- Trips two roller switches near the end of a track as a trolley arrives; one cam serves each end.
- Datum: the trolley's middle, on the rollers' line, at the top of the trolley's cross tubes.
- The two cross tubes cover 25 to 65 mm before and behind the middle.
- Rollers: 12 mm in diameter, 5 mm wide. Their undersides hang at 22 mm and must be pushed up by 4 mm.
- When the trolley touches its buffer, the rollers stand at +74 mm (overtravel) and −46 mm (reversing).
- The reversing switch must be met 400 mm before that contact and the overtravel switch 280 mm before. Both must stay pressed until then.
- The trolley wanders a few millimetres sideways. Speed 0.29 m/s; allow 20 N per roller.
- Outdoor-like damp. 300 a year.

Both switches ask for the same thing: a face that begins about 354 mm ahead of the trolley's middle and reaches back past −46 mm. One long cam does both jobs.

The running face lies 26 mm above the tubes, which gives the 4 mm push. It is flat from −59 to 340 mm, so the reversing roller still has 13 mm of face at buffer contact. Ahead of it a 60 mm ramp falls at 13°. The rollers first touch it at 358 mm, or 404 and 284 mm before the buffer.

The cam overhangs the front tube by 335 mm, so I make it an angle of 4 mm S235, with an upright web up to 320 mm. The last 80 mm is a 16 mm wide tongue, its front 60 mm bent down; 20 N at its tip gives 38 MPa. That width leaves 5.5 mm beside a 5 mm roller for wander.

Laser-cut and bent, it is welded to both tubes and galvanised with them.

CAD program (CadQuery, mm):

```python
"""Switch cam."""

import math
import cadquery as cq

PLATE = 4
SLEEVE = 50
RAIL_Z = 2810
SWITCH_Z = -90
PLUNGER_LENGTH = 28
CAM_PUSH = 4
CROSS = 40
CROSS_Z = 2650
CROSS_Y = (SLEEVE + CROSS) / 2
DECK_Z = CROSS_Z + CROSS / 2
CAM_TOP = RAIL_Z + SWITCH_Z - PLUNGER_LENGTH + CAM_PUSH
CAM_LENGTH, CAM_RAMP = 400, 60  # it trips the overtravel switch 280 before the buffer
CAM_WIDTH, CAM_SLOPE, CAM_TONGUE = 16, 13, 80  # the rollers stay on it wherever the trolley runs between its rails


def make_switch_cam():
    """An angle that stands on the cross beams. The rollers run on its flange, which ends in a tongue that is bent down as a ramp. About the rollers' track."""
    top, back, web = CAM_TOP - DECK_Z - PLATE / 2, 6 - CROSS_Y - CROSS / 2, CAM_WIDTH / 2 + 2 * PLATE
    slope = math.radians(CAM_SLOPE)
    drop = CAM_RAMP * math.tan(slope)
    half = PLATE / 2
    nearest = cq.selectors.NearestToPointSelector

    # the angle, with an inside radius of one thickness
    front = CAM_LENGTH - CAM_TONGUE
    middle = (back + front) / 2
    angle = (
        cq.Workplane("XZ", origin=(0, back, 0))
        .polyline([
            (web - half, 0),
            (web + half, 0),
            (web + half, top + half),
            (-CAM_WIDTH / 2, top + half),
            (-CAM_WIDTH / 2, top - half),
            (web - half, top - half),
        ])
        .close()
        .extrude(-(front - back))
        .edges(nearest((web - half, middle, top - half)))
        .fillet(PLATE)
        .edges(nearest((web + half, middle, top + half)))
        .fillet(2 * PLATE)
    )

    # the flange and its tongue
    bend = CAM_LENGTH - CAM_RAMP
    miter = half * math.tan(slope / 2)
    dy, dz = half * math.sin(slope), half * math.cos(slope)
    tongue = (
        cq.Workplane("YZ")
        .polyline([
            (back, top - half),
            (bend - miter, top - half),
            (CAM_LENGTH - dy, top - drop - dz),
            (CAM_LENGTH + dy, top - drop + dz),
            (bend + miter, top + half),
            (back, top + half),
        ])
        .close()
        .extrude(CAM_WIDTH / 2, both=True)
        .edges(nearest((0, bend - miter, top - half)))
        .fillet(PLATE)
        .edges(nearest((0, bend + miter, top + half)))
        .fillet(2 * PLATE)
    )
    return angle.union(tongue)


result = make_switch_cam()
```
